- Holds a small motor and the fixed pin of a crank gear at their centre distance.
- Datum: the crank's axis (0, 0); z = 0 on the faces of four chassis posts.
- Posts, for 2.9 mm screws: (±11, -17) and (±11, 33).
- Motor above, shaft down: axis at (0, 18), can 24.4 across, nose 6.4 x 1.7, M2 threads 8.5 to either side in x.
- Crank pin: 3 mm steel, 20 long, with a knurled seat of 3.2 x 7 under its head. The head bears at z = 5.
- The gear's hub turns with its top at z = -2.4.
- The crank's bearing pushes sideways at z = -10.5: 6 N in work, 18 N when jammed, 20 turns a second.
- Tanks stand at y = -29.5 and y = 41.5.
- Dry, warm from the motor, up to about 60 °C.
- One per robot, 50,000 a year.

Tooth mesh and a tilting pin set the demands. I mould the bracket in PA6-GF30, because the glass fibre keeps the 18 mm centre distance and limits creep round the pressed pin when the motor is warm.

The plate is flat, 30 x 58 x 2 mm, and fits between the tanks. At a jam, 18 N acts 8.3 mm below the pin's support, which makes 150 N mm. A 2 mm plate alone would give the pin a very short hold. So 7 mm bosses stand on both faces and lengthen the seat to 7.2 mm. The lower one ends 0.2 mm above the gear's hub and limits its float.

The bore is 3.17 mm, and the pin's knurl cuts into it. The motor's nose has a loose 7.6 mm hole; two 2.2 mm holes for its M2 screws set the position. The posts get 3.2 mm holes.

CAD program (FreeCAD, mm):

```python
"""Mop bracket, drawn in the robot's frame: the brief's datum lies at (101, -6, 27.5), and the axes point the same way."""

import FreeCAD as App
import Part
from FreeCAD import Vector

SIDES = (1, -1)
WALL = 2
CLEAR = 3.2
MOP_X = 101
MOP_MODULE = 0.5
MOP_TEETH = (12, 60)
CRANK = (MOP_X, -6)
MOP_MOTOR = (MOP_X, CRANK[1] + MOP_MODULE * sum(MOP_TEETH) / 2)
CRANK_Z, CRANK_FACE, BRACKET_Z = 20.5, 4, 27.5
BRACKET_SCREWS = [(MOP_X + x, y) for x in (-11, 11) for y in (-23, 27)]
CRANK_PIN_TOP = BRACKET_Z + WALL + 3
KNURL_D = 3.2
MOTOR_NOSE = 6.4
MOTOR_HOLES = 17


def around(centre, offsets):
    return [(centre[0] + x, centre[1] + y) for x, y in offsets]


MOP_MOTOR_SCREWS = around(MOP_MOTOR, [(s * MOTOR_HOLES / 2, 0) for s in SIDES])


def hole(spots, d, mouth, end):
    """Feature: holes that are d across at the mouth."""
    return [Part.makeCylinder(d / 2, end - mouth, Vector(x, y, mouth)) for x, y in spots]


def lead_in(spots, d, mouth, way, size=0.3):
    """Feature: the chamfer at the mouth of holes that run from there up (1) or down (-1)."""
    r, h = d / 2 + size, size + 0.1
    return [Part.makeCone(r, r - h, h, Vector(x, y, mouth), Vector(0, 0, way)) for x, y in spots]


top = BRACKET_Z + WALL
plate = Part.makeBox(30, 58, WALL, Vector(MOP_X - 15, 2 - 29, BRACKET_Z))
corners = [e for e in plate.Edges if abs(e.BoundBox.ZLength - WALL) < 0.01]
plate = plate.makeFillet(4, corners)

boss_tip = CRANK_Z + CRANK_FACE + 0.8
boss = Part.makeCylinder(7 / 2, CRANK_PIN_TOP - boss_tip, Vector(CRANK[0], CRANK[1], boss_tip))
bracket = plate.fuse(boss).removeSplitter()

cuts = hole([CRANK], KNURL_D - 0.03, CRANK_Z, CRANK_PIN_TOP)  # the knurl's crests stand 0.1 higher and cut in
cuts += lead_in([CRANK], KNURL_D, CRANK_PIN_TOP, -1)
cuts += hole([MOP_MOTOR], MOTOR_NOSE + 1.2, BRACKET_Z, top)
cuts += hole(MOP_MOTOR_SCREWS, 2.2, BRACKET_Z, top)
cuts += hole(BRACKET_SCREWS, CLEAR, BRACKET_Z, top)
for tool in cuts:
    bracket = bracket.cut(tool)

result = bracket.removeSplitter()
Part.show(result)
```
